- The lower half of a drone's pod between nose and wing, which also carries the battery.
- Datum: x from the middle, y aft, z up from the pod's side seam at z 0; mm.
- Front neighbour at y −190: half width 72, bottom at z −68, a 2.9 hole at z −64.3. Rear neighbour at y −80: half width 88, bottom at z −96, a 2.9 hole at z −92.3. The upper half sits on z 0.
- The battery tray slides in from the rear. Its floor is 62 wide and 1.2 thick, with its underside at z −11.2; above the floor it is 54 wide. Two straps, 16 wide and 1 thick, pass under it at y −165 and −112.
- An M3 screw along y at (0, −85, −18) holds the tray.
- Tray and pack weigh 0.42 kg: 12 N at 3 g, and about 15 N along the axis in a hard touchdown.
- Cooling air enters by a 20 hole at (0, −135), which a 26 mesh disc covers from inside.
- Rain, −10 to 35 °C; 200 a year.

The shell must join three neighbours and hold a sliding tray, so I print skin, flanges and rails as one piece in PA12 powder. A moulded shell would need slides under the beams and in the grooves.

The skin is 0.75 mm thick. Flanges 6.2 mm deep at both ends and 3.5 mm deep along the side seam give the glue its area. A 2.6 mm peg on each end flange enters the neighbour's hole.

Two tee beams, 9 mm high, cross the shell near its ends and carry grooved rails. The groove is 1.5 mm high for the 1.2 mm floor, with a lead-in at the rear. The beams' tops lie 1.6 mm below the tray, so the 1 mm straps pass over them as it slides in. Thin struts brace the rails' middles to the skin.

A block on the rear beam takes a threaded insert for the tray's screw. Round the air inlet the belly is thickened to a flat pad, on which the mesh can stick.

CAD program (CadQuery, mm):

```python
"""Lower pod front."""

import math
import cadquery as cq

FLANGE = 0.75  # skin and joint flanges
PLAY = 0.3  # a printed bore is so much wider than its rod
LEAD_IN = 0.4
FAR = 1000  # beyond every piece
NOSE, TAIL = -280, 437
POD_ROWS = [
    (NOSE, 0, 8, 8, 8, 2), (-260, 42, 52, -32, 8, 2), (-190, 72, 90, -68, 7, 2), (-80, 88, 105, -96, 0, 2), (60, 89, 105, -108, 0, 2),
    (200, 79, 87, -94, 0, 2.1), (290, 67, 63, -54, 0, 2.6), (350, 64, 48, -30, 0, 3), (400, 65, 38, -16, 0, 3), (421, 63, 31, -12, 0, 2.9), (TAIL, 54, 22, -9, 0, 2.8),
]
POD_SEAMS = (-190, -80)
WEB = 1.2  # thickness of the tee beams' webs
PEG_D = 2.6
PEG_L = 2
LAP = 6
RING_FLANGE, WAIST_FLANGE, PEG_IN = 6.2, 3.5, 3.7
BATTERY_W = 48
BATTERY_AFT = -85
BATTERY_Z = -10
TRAY_T = 1.2
TRAY_HALF = BATTERY_W / 2 + 3
RUNNER_W = 4
RAILS_Y, RAIL_FLOOR = (POD_SEAMS[0] + 3, BATTERY_AFT), 1.6  # the straps pass over the beams between the rails
THUMB_AT = cq.Vector(0, BATTERY_AFT, BATTERY_Z - 8)
BEAM_W, BEAM_H, BEAM_TOP, BRACE_D = 9, 9, 1, 3  # the battery's tee beams
VENTS = ((0, -135), (-26, 326))
VENT_D = 20
MESH_D = 26
PAD_T = 2.6


def smooth(knots, rows, at):
    """The sizes at that place, on cubic curves through the rows."""
    k = min(max(sum(knot <= at for knot in knots), 1), len(knots) - 1) - 1
    t, h = (at - knots[k]) / (knots[k + 1] - knots[k]), knots[k + 1] - knots[k]

    def slope(column, i):
        spans = [(knots[j + 1] - knots[j], column[j + 1] - column[j]) for j in (i - 1, i) if 0 <= j < len(knots) - 1]
        return sum(rise / run**2 for run, rise in spans) / sum(1 / run for run, _ in spans)

    return [(c[k] * (1 + 2 * t) + slope(c, k) * t * h) * (1 - t) ** 2 + (c[k + 1] * (3 - 2 * t) + slope(c, k + 1) * (t - 1) * h) * t * t for c in zip(*rows)]


def pod_row(y):
    """The pod's sizes at y, which close round at the nose."""
    along = lambda v: math.sqrt(max(v - NOSE, 0))
    return smooth([along(r[0]) for r in POD_ROWS], [r[1:] for r in POD_ROWS], along(y))


def pod_side(y, z):
    half, back, belly, mid, full = pod_row(y)
    high, power = (back - mid, full) if z > mid else (mid - belly, 2)
    return half * (1 - (abs(z - mid) / high) ** power) ** (1 / power) if abs(z - mid) < high else 0


def pod_point(y, angle, inset=0):
    """On the section at y, at that angle from the belly, and inset under the skin."""

    def on_skin(y, angle):
        half, back, belly, mid, full = pod_row(y)
        across, up = math.sin(math.radians(angle)), -math.cos(math.radians(angle))
        high, power = (back - mid, full) if up > 0 else (mid - belly, 2)
        size = (abs(across) ** power + abs(up) ** power) ** (-1 / power)
        return cq.Vector(half * across * size, y, mid + high * up * size)

    point = on_skin(y, angle)
    around, along = on_skin(y, angle + 0.1) - on_skin(y, angle - 0.1), (on_skin(y + 1e-3, angle) - point) * 1e3
    return point - along.cross(around).normalized() * inset


def pod_ring(y, inset):
    """The flat section at y of what lies inset under the skin."""
    points = []
    for angle in range(0, 360, 20):
        station = y
        for _ in range(6):
            point = pod_point(station, angle, inset)
            station = max(station + y - point.y, NOSE + 0.02)
        points.append(cq.Vector(point.x, y, point.z))
    return cq.Wire.assembleEdges([cq.Edge.makeSpline(points, periodic=True, parameters=list(range(19)))])


def forebody(inset=0):
    first, last = NOSE + inset, POD_SEAMS[1]
    return cq.Solid.makeLoft([pod_ring(first + (last - first) * (0.015 + 0.985 * k / 12) ** 2, inset) for k in range(14)])


def block(x=(-FAR, FAR), y=(-FAR, FAR), z=(-FAR, FAR)):
    return cq.Workplane("XY", origin=(x[0], y[0], z[0])).box(x[1] - x[0], y[1] - y[0], z[1] - z[0], centered=False)


def rod(d, start, end):
    along = cq.Vector(end) - cq.Vector(start)
    return cq.Workplane(cq.Plane(start, normal=along)).circle(d / 2).extrude(along.Length)


def peg(at, way):
    pin = cq.Workplane("XZ", origin=at).circle(PEG_D / 2).extrude(-way * PEG_L)
    return pin.faces(">Y" if way > 0 else "<Y").edges().chamfer(LEAD_IN)


def main_room(room):
    """Crannies that the ribs cut off stay solid."""
    return max(room.solids().vals(), key=lambda s: s.Volume())


def belly_plane(x, y):
    """Touches the belly, with z outward."""

    def point(x, y):
        half, _, belly, mid, _ = pod_row(y)
        return cq.Vector(x, y, mid + (belly - mid) * math.sqrt(1 - (x / half) ** 2))

    across = point(x + 1, y) - point(x - 1, y)
    return cq.Plane(point(x, y), across, (point(x, y + 1) - point(x, y - 1)).cross(across))


def through_belly(at, d, inside, outside):
    return cq.Workplane(belly_plane(*at)).workplane(offset=-inside).circle(d / 2).extrude(inside + outside)


def battery_rails():
    """Two braced tee beams carry the grooved rails of the battery's tray"""
    floor, edge = BATTERY_Z - TRAY_T, TRAY_HALF + RUNNER_W + PLAY
    top, (front, rear) = floor - RAIL_FLOOR, RAILS_Y
    lead_in = (
        cq.Workplane("YZ", origin=(edge, 0, 0))
        .polyline([(rear - 15, BATTERY_Z), (rear + 1, BATTERY_Z), (rear + 1, BATTERY_Z + 2), (rear - 12, BATTERY_Z + 2)])
        .close()
        .extrude(6, both=True)
    )
    rail = (
        block((TRAY_HALF - 1.5, edge + 1), RAILS_Y, (top, BATTERY_Z + PLAY + 1))
        .cut(block((0, edge), z=(floor, BATTERY_Z + PLAY)))
        .cut(block((0, TRAY_HALF + 0.8), z=(floor, FAR)))
        .cut(lead_in)
        .union(rod(BRACE_D, (edge - 1, (front + rear) / 2, top - 0.7), (pod_side(rear, top) + 2, rear - BEAM_W / 2 - 2, top - 2.9)))
    )
    rails = block((-4.5, 4.5), (rear - BEAM_W, rear), (THUMB_AT.z - 4.5, top))
    for y in (front + BEAM_W / 2, rear - BEAM_W / 2):
        rails = rails.union(block(y=(y - WEB / 2, y + WEB / 2), z=(top - BEAM_H, top)))
        rails = rails.union(block(y=(y - BEAM_W / 2, y + BEAM_W / 2), z=(top - BEAM_TOP, top)))
    return rails.union(rail).union(rail.mirror("YZ"))


def ring_opening(y, depth):
    ring = pod_ring(y, depth).moved(cq.Location((0, -LAP, 0)))
    return cq.Solid.extrudeLinear(ring, [], cq.Vector(0, 2 * LAP, 0))


def whole_forebody():
    """Nose and pod front as one shell, with the flanges of its seams and the battery's rails."""
    waist = block(y=POD_SEAMS, z=(-FLANGE, FLANGE)).cut(forebody(WAIST_FLANGE))
    room = cq.Workplane(obj=forebody(FLANGE))
    for y in POD_SEAMS:
        room = room.cut(block(y=(y - FLANGE, y + FLANGE)).cut(ring_opening(y, RING_FLANGE)))
    room = room.cut(waist).cut(battery_rails()).cut(through_belly(VENTS[0], MESH_D + 1, PAD_T, 2))
    return cq.Workplane(obj=forebody()).cut(main_room(room))


def pod_front():
    """The half below the side seam, with a peg on each ring flange."""
    half = whole_forebody().intersect(block(y=POD_SEAMS, z=(-FAR, 0)))
    for y, way in zip(POD_SEAMS, (-1, 1)):
        belly = pod_row(y)[2]
        half = half.union(peg((0, y, belly + PEG_IN), way))
    return half


def make_lower_pod_front():
    return (
        pod_front()
        .cut(through_belly(VENTS[0], VENT_D, PAD_T + 1, 3))  # the cooling air's way in, which a water-repellent mesh covers from inside
        .cut(rod(4, THUMB_AT, THUMB_AT - cq.Vector(0, 6, 0)))  # M3 heat-set insert
    )


result = make_lower_pod_front()
```
